Four posts hold a robot's waist deck 200 mm above its chassis plate. From the robot's centre they stand at x ±152 mm, y −58 and 84 mm. Both plates are 6.35 mm thick and have 9 mm holes for M8 × 20 screws, put in from outside.

The torso above turns about an axis at y −45 mm with up to 30 N m, and tips the deck with up to 60 N m when it bows. The deck carries a belt drive and must stay level, so the four lengths have to match. Battery and cables pass between the posts; keep each under 20 mm across. Twenty a year, dry indoor use.

A plain round bar is enough: 19.05 mm 6061-T6, sawn, faced to 200 mm and tapped at both ends. Facing a robot's four posts against one lathe stop, left as set, makes their lengths match, and the deck's level depends on that.

The turning torque bends the posts. They stand on average 176 mm from the axis, so each takes 30/(4 × 0.176) ≈ 43 N sideways. Held at both ends, a post sees 43 × 100 = 4,300 N mm, or about 6.5 MPa. Tipping adds 60/0.142/2 ≈ 210 N along each post, which is negligible.

The M8 screws reach 20 − 6.35 = 13.7 mm into the bar. The threads are 18 mm deep, so a screw clamps the plate before it bottoms. The ends have a 0.5 mm chamfer, which keeps burrs from under the plates. Both ends are alike, so a post can't go in upside down.

The model, in OpenSCAD:

```openscad
// Pedestal post, drawn on its own axis, not the robot's; its lower end is z = 0.

$fn = 96;

PITCH = 1.25;
CORE = 6.8;
POST_L = 200;
POST_D = 19.05;
thread = 8;
depth = 18;
eps = 0.01;

// Revolves [diameter, z] points about z.
module turned(profile) {
    rotate_extrude()
        polygon([for (p = profile) [p[0] / 2, p[1]]]);
}

module lathe_body(outside) {
    turned(concat(outside, [[0, outside[len(outside) - 1][1]], [0, outside[0][1]]]));
}

// Blind thread up from z = 0. The core hole runs on below the thread.
module tapped(d, depth) {
    translate([0, 0, -eps]) {
        cylinder(d = d, h = depth + eps);
        cylinder(d = CORE, h = depth + 2.5 * PITCH + eps);
    }
}

difference() {
    lathe_body([[POST_D - 1, 0], [POST_D, 0.5], [POST_D, POST_L - 0.5], [POST_D - 1, POST_L]]);
    tapped(thread, depth);
    translate([0, 0, POST_L])
        mirror([0, 0, 1])
            tapped(thread, depth);
}
```
